- Landing leg of a 46 kg spraying drone. This hand serves front right and, turned half round, rear left.
- Datum: the floor under the aircraft's centre; x right, y to the rear, z up. Right and left are as seen by someone who stands in front and faces the nose, not the pilot's. Front right is described.
- Socket: vertical 20.2 mm bore at x = 163, y = -137, from z = 505 to 533, with a level M4 bolt across it at z = 521, pointing 30° forward of x.
- Skid: a coupling, 20.2 mm bore and 18 mm deep, takes the leg's end at x = 303, y = -188, z = 21, pointing to the rear.
- A foam sleeve, 42 mm outside, cushions the foot on the floor.
- A cross brace to the opposite leg runs at z = 238 and is held by one M4 screw.
- The tank between the legs reaches x = 162 at z = 346.
- Load: 338 N upward at the foot in a rough landing.
- Outdoors, wet. 600 a year.

The leg starts vertical in its socket and ends level in the skid's coupling, well outboard. One tube with two bends links the two and forms the foot as well, with no weld to crack.

I use 20 x 2 mm tube in 6061-T6. If brace and skid gave no help, the foot's load would act 173 mm from the socket: 338 N × 0.173 m = 59 N m. Over 464 mm³ that is 126 MPa, about half of yield.

Both bends have an 80 mm radius, four diameters, which hardened tube can take and one bending die can make. The knee is at z = 443, so the leg slopes outward early and passes the tank's widest line with about 20 mm to spare. The lower bend sweeps forward and back under itself, which gives the foam a rounded heel.

Two cross holes are drilled in a jig after bending: 4.5 mm for the socket's bolt and 4.2 mm for the brace's screw.

CAD program (build123d, mm):

```python
"""Leg A."""

import math
from functools import cache
from build123d import *

ARM_STEP = 60
ARM_Z = 581
CLEAR = {3: 3.4, 4: 4.5, 5: 5.5}
COLLAR_R = 234
COLLAR_FOOT = 24
COLLAR_SCREW_Y = 14
STRUT_W = 18
STRUT_LEG = 37
STRUT_R = COLLAR_R * math.sqrt(0.75) + COLLAR_SCREW_Y / 2
STRUT_UNDER = ARM_Z - COLLAR_FOOT - STRUT_W
LEG_D, LEG_WALL, LEG_BEND, LEG_KNEE_Z, LEG_END_Y = 20, 2, 80, 443, 188
LEG_X = STRUT_R * math.sqrt(0.75) - STRUT_LEG / 2
LEG_Y = STRUT_R / 2 + STRUT_LEG * math.sqrt(0.75)
FOAM_D = 42
LEG_HEEL = (303, 372, FOAM_D / 2)
SEAT_H = 34
SEAT_DEPTH = 28
SEAT_BOLT_Z = -18
SEAT_RAIL = 21
LEG_TOP = STRUT_UNDER - SEAT_H + SEAT_DEPTH
BRACE_Z = 238
TEE_HOLE = 4.2
RAIL_D = 14


def sin(degrees):
    return math.sin(math.radians(degrees))


def cos(degrees):
    return math.cos(math.radians(degrees))


def tan(degrees):
    return math.tan(math.radians(degrees))


def section(points, plane=Plane.XZ):
    """The half section (radius, height) of a turned piece."""
    with BuildSketch(plane) as sketch:
        with BuildLine():
            Polyline(*points, close=True)
        make_face()
    return sketch.sketch


def hole(at, along, d, depth, **more):
    return {"at": list(at), "along": list(along), "d": d, "depth": depth, **more}


def drills(holes):
    """What a table of holes takes away: each with its drill's point, and its thread at the major diameter."""
    tools = []
    for h in holes:
        r, major, thread = h.get("ream", h["d"]) / 2, h.get("tap", 0) / 2, min(h.get("tap_depth", 0), h["depth"])
        side = [(major, 0), (major, thread), (r, thread)] if major else [(r, 0)]
        points = dict.fromkeys([(0, 0), *side, (r, h["depth"]), (0, h["depth"] + 0.6 * r)])
        tools.append(Plane(h["at"], z_dir=h["along"]) * Solid.revolve(section(list(points)).face(), 360, Axis.Z))
    return tools


def pipe(path, d, bore):
    """A tube along a path."""
    with BuildSketch(Plane(path @ 0, z_dir=path % 0)) as ring:
        Circle(d / 2)
        Circle(bore / 2, mode=Mode.SUBTRACT)
    return Solid.sweep(ring.sketch.face(), path)


def bent(points, radius):
    """The centre line of a tube through the corner points, bent to one radius."""
    points = [Vector(p) for p in points]
    edges, start = [], points[0]
    for before, corner, after in zip(points, points[1:], points[2:]):
        into, out = (corner - before).normalized(), (after - corner).normalized()
        back = radius * tan(into.get_angle(out) / 2)
        edges += [Edge.make_line(start, corner - into * back), Edge.make_tangent_arc(corner - into * back, into, start := corner + out * back)]
    return Wire([*edges, Edge.make_line(start, points[-1])])


def leg_points(x, y):
    """The corners of the leg on the x and y side."""
    return [Vector(x * a, y * b, z) for a, b, z in ((LEG_X, LEG_Y, LEG_TOP), (LEG_X, LEG_Y, LEG_KNEE_Z), LEG_HEEL, (LEG_HEEL[0], LEG_END_Y, LEG_HEEL[2]))]


def on_leg(x, y, z):
    _, knee, heel, _ = leg_points(x, y)
    return knee + (heel - knee) * ((z - knee.Z) / (heel.Z - knee.Z))


def tee_plane(x, y):
    """Where a brace meets a leg: x runs along the brace, and the leg lies in the plane of x and z."""
    up = on_leg(x, y, LEG_KNEE_Z) - on_leg(x, y, BRACE_Z)
    return Plane(on_leg(x, y, BRACE_Z), x_dir=(-x, 0, 0), z_dir=(0, up.Y, up.Z))


TEE_LEAN = 90 - (on_leg(1, 1, BRACE_Z) - on_leg(1, 1, LEG_KNEE_Z)).get_angle(Vector(1, 0, 0))
TEE_SCREW = Vector(cos(TEE_LEAN), 0, -sin(TEE_LEAN))


def socket_bolt_hole(x, y, d):
    """For the bolt through a leg's socket, in the tube of diameter d on that side."""
    out = Vector(x * cos(ARM_STEP / 2), y * sin(ARM_STEP / 2), 0)
    centre = Vector(x * LEG_X, y * LEG_Y, STRUT_UNDER + SEAT_BOLT_Z) - out * (SEAT_RAIL if d == RAIL_D else 0)
    return hole(centre + out * d / 2, -out, CLEAR[4], d + 1)


def leg_holes(x):
    plane = tee_plane(x, -1)
    way = plane.from_local_coords(TEE_SCREW) - plane.origin
    return [socket_bolt_hole(x, -1, LEG_D), hole(plane.origin - way * LEG_D / 2, way, TEE_HOLE, LEG_D + 1)]


@cache
def make_leg(x):
    """The front leg on the x side, which is also the rear leg on the other."""
    with BuildPart() as leg:
        add(pipe(bent(leg_points(x, -1), LEG_BEND), LEG_D, LEG_D - 2 * LEG_WALL))
        add(drills(leg_holes(x)), mode=Mode.SUBTRACT)
    return leg.part


result = make_leg(1)
```
